Front end of a 60 mm servo motor: it bolts the motor to a gearbox and carries the rotor's front bearing.

Datum: the mounting face, with the motor behind it.

- Gearbox side: a 50 H7 recess, 4 mm deep, and M5 threads on a 70 mm circle at 45° to the sides. The standard spigot is 3 mm high.
- Bearing: 15 × 32 × 9 mm, front face 0.5 mm ahead of the datum, outer ring pressed in. A spring pushes it forward with 40 N.
- A 20 mm assembly sleeve must reach the bearing's inner ring from the front.
- Motor frame: front end 10 mm behind the datum, bore 54 JS7, of which 2 mm is free for centring.
- Four M3 bolts come from the rear at (±26.2, ±15) mm.
- The winding, 50 mm across, reaches forward to 9 mm behind the datum.
- Peak reaction torque 1.91 N m; outline within 62 mm square.
- 4,000 a year, indoors, exposed to oil mist.

Gearbox, bearing and frame must share one axis, while the rest is only a shell. An A380 die casting gives that shell at 4,000 a year, and turning gives the seats. Frame register and bearing seat are cut in one chucking.

The flange is 60 mm square and 6 mm thick, with four 5.5 mm holes. Behind it the corners are cut back to a 60.4 mm round, which leaves room for the M5 heads.

The front spigot is 49.98 mm. The bearing presses into 31.99 mm against a lip at the front, which takes the spring's 40 N. The lip's 22 mm bore passes the assembly sleeve.

A ring-shaped hollow surrounds the bearing hub down to 3.5 mm from the datum. It clears the winding and leaves the hub about 3 mm thick. The M3 threads are 6 mm deep and blind. Paint covers the outside only.

CAD program (build123d, mm):

```python
"""Motor flange."""

from math import cos, dist, radians, sin
from build123d import *

BEARING_FIT = 0.01
STOCK = 0.6
CORE_DRAFT = 2
PITCH = {2: 0.4, 2.5: 0.45, 3: 0.5, 4: 0.7, 5: 0.8, 6: 1}
CLEAR = {2: 2.2, 2.5: 2.9, 3: 3.4, 4: 4.5, 5: 5.5}
MOTOR_AT = 100
BEARINGS = {"6204": (20, 47, 14), "6810": (50, 65, 7), "686": (6, 13, 5), "6805": (25, 37, 7), "6804": (20, 32, 7), "6002": (15, 32, 9), "6000": (10, 26, 8)}
NOSE_BRG, MAIN_BRG, SUN_BRG, CARRIER_BRG, INPUT_BRG, DRIVE_BRG, TAIL_BRG = BEARINGS.values()
DRIVE_BRG_AT = 99.5
DRIVE_BRG_END = DRIVE_BRG_AT + DRIVE_BRG[2]
MOTOR, MOTOR_R, MOTOR_FLAT, MOTOR_WAIST = 60, 5, 38, 60.4
MOTOR_CIRCLE = 70
MOTOR_SPIGOT = 50
MOTOR_SPIGOT_L = 3
FLANGE_END = 106
FRAME_AT = 110
STATOR_D = 54
INSULATOR_D = 50
FLANGE_HOLE = 22  # passes the sleeve that backs the drive bearing's inner ring
REGISTER_L = 2
TIE_SPAN = (52.4, 30)
TIE_HOLE = (3, 6, 7.7)


def stepped(start, rows, edge=0.4, inside=False, origin=None):
    """A stepped shaft or bore from the station start; rows are (diameter, end station). Every open edge gets a lead-in chamfer."""
    origin, way, points = start if origin is None else origin, -1 if inside else 1, []
    for k, (d, end) in enumerate(rows):
        for z, other, inward in ((start, k - 1, 1), (end, k + 1, -1)):
            rise = way * (d - rows[other][0]) / 2 if 0 <= other < len(rows) else edge + 1
            c = rise if rise < 0.55 else min(edge, rise - 0.45, end - start - 0.5)
            points += [(d - 2 * way * c, z - origin), (d, z + inward * c - origin)][::inward] if c > 0 else [(d, z - origin)]
        start = end
    return [p for p, q in zip(points, [(0, 0)] + points) if dist(p, q) > 1e-6]


def seat(bearing):
    return bearing[1] - BEARING_FIT


FLANGE_SPIGOT = [(MOTOR_SPIGOT - 1, -MOTOR_SPIGOT_L), (MOTOR_SPIGOT - 0.02, 0.5 - MOTOR_SPIGOT_L), (MOTOR_SPIGOT - 0.02, 0), (86, 0)]
FLANGE_REGISTER = [(76, FRAME_AT - MOTOR_AT)] + stepped(FLANGE_END, [(76, FRAME_AT), (STATOR_D, FRAME_AT + REGISTER_L)], origin=MOTOR_AT)[4:]
FLANGE_BORE = stepped(MOTOR_AT - MOTOR_SPIGOT_L - 1, [(FLANGE_HOLE, DRIVE_BRG_AT - 0.5), (27, DRIVE_BRG_AT), (seat(DRIVE_BRG), DRIVE_BRG_END)], 0.3, True, MOTOR_AT)[1:]
CORNER_ANGLES = (45, 135, 225, 315)


def polar(r, angles):
    return [(r * cos(radians(a)), r * sin(radians(a))) for a in angles]


def grid(span):
    return [(sx * span[0] / 2, sy * span[1] / 2) for sx, sy in ((1, 1), (-1, 1), (-1, -1), (1, -1))]


MOTOR_XY = polar(MOTOR_CIRCLE / 2, CORNER_ANGLES)
TIE_XY = grid(TIE_SPAN)


def level(z):
    return Plane.XY.offset(z)


def half_section(outside, inside=None, radius=0):
    """What lies between two turned outlines, or between one and the axis; radius rounds the corners along the first."""
    inside = inside or [(0, outside[0][1]), (0, outside[-1][1])]
    with BuildSketch(Plane.XZ) as s:
        Polygon(*[(d / 2, z) for d, z in outside + inside[::-1]], align=None)
        if radius:
            fillet([v for v in s.vertices() if any(abs(v.X - d / 2) + abs(v.Y - z) < 1e-6 for d, z in outside[1:-1])], radius)
    return s.sketch


def beyond(outline, z):
    """The stock that lies outside a turned spigot and its shoulder, as far as z."""
    return half_section(outline, [(outline[0][0], z), (outline[-1][0], z)])


def tapped_hole(d, tapped, drilled, mouth=0):
    """A blind thread down from z = 0, with its drill's point; mouth is its chamfer."""
    core, top = d - PITCH[d], [(d / 2, -mouth), (d / 2 + mouth, 0)] if mouth else [(d / 2, 0)]
    with BuildPart() as hole:
        with BuildSketch(Plane.XZ):
            Polygon((0, 0), (0, -drilled - 0.3 * core), (core / 2, -drilled), (core / 2, -tapped), (d / 2, -tapped), *top, align=None)
        revolve(axis=Axis.Z)
    return hole.part


def motor_section(z=0, inset=0):
    """Four flats on a round body; the corners are relieved for the flange screws and their key."""
    with BuildSketch(level(z)) as s:
        Circle(MOTOR_WAIST / 2 - inset)
        Rectangle(MOTOR - 2 * inset, MOTOR - 2 * inset, mode=Mode.INTERSECT)
        Rectangle(MOTOR - 2 * inset, MOTOR_FLAT - 2 * inset)
        Rectangle(MOTOR_FLAT - 2 * inset, MOTOR - 2 * inset)
        fillet(s.vertices(), 1.2)
    return s.sketch


def flange_casting():
    plate, body, hub = FLANGE_END - MOTOR_AT, FRAME_AT - MOTOR_AT, DRIVE_BRG_END - MOTOR_AT
    seat, nose, top = DRIVE_BRG_AT - MOTOR_AT + STOCK, -MOTOR_SPIGOT_L, body + REGISTER_L
    with BuildPart() as p:
        with BuildSketch(level(plate)):
            RectangleRounded(MOTOR + 0.2, MOTOR + 0.2, MOTOR_R)
        extrude(amount=-plate - STOCK, taper=CORE_DRAFT)
        extrude(motor_section(plate), body + STOCK - plate, taper=CORE_DRAFT)
        revolve(half_section([(MOTOR_SPIGOT + 1, nose), (MOTOR_SPIGOT + 1.3, 0), (STATOR_D + 1.3, body), (STATOR_D + 1, top)]), Axis.Z)
        core = [(FLANGE_HOLE - 1.4, nose), (FLANGE_HOLE - 1, seat), (DRIVE_BRG[1] - 1.6, seat), (DRIVE_BRG[1] - 0.8, hub), (38, hub), (39, 3.5), (49.8, 3.5), (INSULATOR_D + 1, top)]
        revolve(half_section(core, radius=0.8), Axis.Z, mode=Mode.SUBTRACT)
    return p.part


with BuildPart() as p:
    add(flange_casting())
    for cut in (beyond(FLANGE_SPIGOT, -5), beyond(FLANGE_REGISTER, 15), half_section(FLANGE_BORE)):
        revolve(cut, Axis.Z, mode=Mode.SUBTRACT)
    with Locations(*MOTOR_XY):
        Hole(CLEAR[5] / 2)
    with Locations(*[(x, y, FRAME_AT - MOTOR_AT) for x, y in TIE_XY]):
        add(tapped_hole(*TIE_HOLE), mode=Mode.SUBTRACT)

result = p.part
```
